Two interlock rods leave our breaker's box through its 3 mm end wall and enter a sliding strap outside. We need one piece there that guides and seals both rods and also guides the strap.

Take as datum the wall's outer face and, on it, the point that the strap's centre line always passes over.
- Plunger: 11.94 mm, 14 mm below the datum point, sealed by a 12 x 2 O-ring.
- Feeler: 5.94 mm, 16 mm toward the front and 1 mm above, sealed by a 6 x 1.5 O-ring.
- Both rods, when withdrawn, end 19.5 mm outside the wall. The strap must never rub on them.
- Strap: 5 mm thick, middle plane 23 mm out. It slides and tilts about the datum point on a slot 8.2 mm wide, and must not come off.

A pull on the locked disconnector puts 2,400 N sideways on the plunger at the strap. The place is open to rain, and the box is IP54. Quantity: 1,500 a year.

One turned piece keeps the rods and the strap in line with each other. Its 48 mm body is 16 mm thick and holds a 12 mm and a 6 mm bore. The O-ring seats, 15.3 and 8.6 mm across, open toward the wall, which closes them. The body is bedded on the wall in flange sealant, and its screws have a sealing patch on their threads; otherwise rain would get in behind it.

In the middle an 8 mm stud runs in the strap's slot. A 14 mm shoulder ends 20.2 mm from the wall, so the strap stays 0.7 mm off the withdrawn rods. From 25.8 mm the stud is threaded M8 for a keeper, which leaves the 5 mm strap 0.6 mm of play. A 2.5 mm hole near the stud's end takes a split pin, so that the keeper can't work off.

Three M4 screws on an 18 mm radius hold the body. The blocked strap pushes 14 mm off their middle and 23 mm out, so it shears, turns and tilts the guide. The worst screw takes 2,400/3 = 800 N of shear and, at 60° to that, 2,400 x 14/(3 x 18) = 622 N from the turning: together 1,235 N, or 247 MPa on the 5.0 mm² of an M3 screw. Tilting over the body's edge adds about 990 N of tension, or 197 MPa. That makes √(197² + 3 x 247²) = 471 MPa, past the 450 MPa at which A2-70 screws yield, so M3 is too small. On the 8.78 mm² of an M4 screw the same forces make 141 MPa of shear and 113 MPa of tension, together √(113² + 3 x 141²) = 269 MPa; that pull is to be tested. The screw holes are 4.5 mm, with 8 mm counterbores that take the heads flush. The wall's designer is asked for three M4 threads to match. Stainless 304 suits the rain. The bores, seats and screw holes lie off the axis, so they are milled after turning.

The part in build123d (millimetres):

```python
"""Plunger guide. Its stud guides the interlock strap, and its shoulder keeps that off the ends of plunger and feeler."""

from math import cos, dist, radians, sin
from build123d import *

LOW = (Align.CENTER, Align.CENTER, Align.MIN)
CUT = Mode.SUBTRACT
UP = (0, 0, 1)
DOWN = (0, 0, -1)
BACK = (0, 1, 0)


def polar(r, angle, at=(0, 0)):
    return (at[0] + r * cos(radians(angle)), at[1] + r * sin(radians(angle)))


BOX_END = 445
GUIDE_AT, GUIDE_D, GUIDE_OUT, GUIDE_SHOULDER_D, GUIDE_STUD_D, GUIDE_STUD_END, GUIDE_PIN = (9, 72), 48, 16, 14, 8, 49, 44.5
PLUNGER_D = 12
PLUNGER_DROP = 14
SEAL_SEAT = (15.3, 2.6)
FEELER_AT = (-7, 73)
FEELER_D = 6
FEELER_SEAL_SEAT = (8.6, 2)
GUIDE_SCREWS = [polar(18, a) for a in (90, 210, 330)]
LOCK_X = -468
LOCK_STRAP_T = 5
STRAP_FLOAT = 0.3
GUIDE_PIN_D = 2.5
GUIDE_SHOULDER, KEEPER_FROM = [s * (LOCK_STRAP_T / 2 + STRAP_FLOAT) - LOCK_X - BOX_END for s in (-1, 1)]


def outline(points, mode=Mode.ADD):
    """A polygon in the open sketch; a third number rounds that corner."""
    with BuildSketch() as shape:
        Polygon(*[p[:2] for p in points], align=None)
        for radius in {p[2] for p in points if len(p) > 2}:
            fillet([v for v in shape.vertices() if any(p[2:] == (radius,) and dist(p[:2], (v.X, v.Y)) < 1e-5 for p in points)], radius)
    add(shape.sketch, mode=mode)


def turned(points, mode=Mode.ADD):
    """Revolves the (r, z) outline about z, in the open part."""
    with BuildSketch(Plane.XZ) as section:
        outline(points)
    revolve(section.sketch, Axis.Z, mode=mode)


def stepped(z, *steps, bore=0, lead=0.0, root=0.0, mode=Mode.ADD):
    """A shaft along z from z: each step is (diameter, where it ends); lead chamfers both ends, and root rounds the foot of each shoulder."""
    points, sizes = [], [0, *[d for d, _ in steps], 0]
    for before, (d, to), after in zip(sizes, steps, sizes[2:]):
        points += [(d / 2, end, root) if 0 < root < (beside - d) / 2 else (d / 2, end) for end, beside in ((z, before), (to, after))]
        z = to
    (r0, z0), (r1, z1) = points[0], points[-1]
    if lead:
        points = [(r0 - lead, z0), (r0, z0 + lead), *points[1:-1], (r1, z1 - lead), (r1 - lead, z1)]
    turned([(bore / 2, z0), *points, (bore / 2, z1)], mode)


def drill(d, depth, way, *places, mode=CUT):
    with Locations(*[Plane(p, z_dir=way).location for p in places]):
        Cylinder(d / 2, depth, align=LOW, mode=mode)


feeler = (GUIDE_AT[0] - FEELER_AT[0], FEELER_AT[1] - GUIDE_AT[1], 0)
with BuildPart() as guide:
    stepped(0, (GUIDE_D, GUIDE_OUT), (GUIDE_SHOULDER_D, GUIDE_SHOULDER), (GUIDE_STUD_D, GUIDE_STUD_END), lead=0.8)
    drill(GUIDE_PIN_D, GUIDE_STUD_D + 2, BACK, (0, -GUIDE_STUD_D / 2 - 1, GUIDE_PIN))
    drill(PLUNGER_D, GUIDE_OUT, UP, (0, -PLUNGER_DROP, 0))
    drill(*SEAL_SEAT, UP, (0, -PLUNGER_DROP, 0))
    drill(FEELER_D, GUIDE_OUT, UP, feeler)
    drill(*FEELER_SEAL_SEAT, UP, feeler)
    drill(4.5, GUIDE_OUT, UP, *[(*p, 0) for p in GUIDE_SCREWS])  # M4, as the blocked strap's push would make M3 yield
    drill(8, 4, DOWN, *[(*p, GUIDE_OUT) for p in GUIDE_SCREWS])

result = guide.part
```
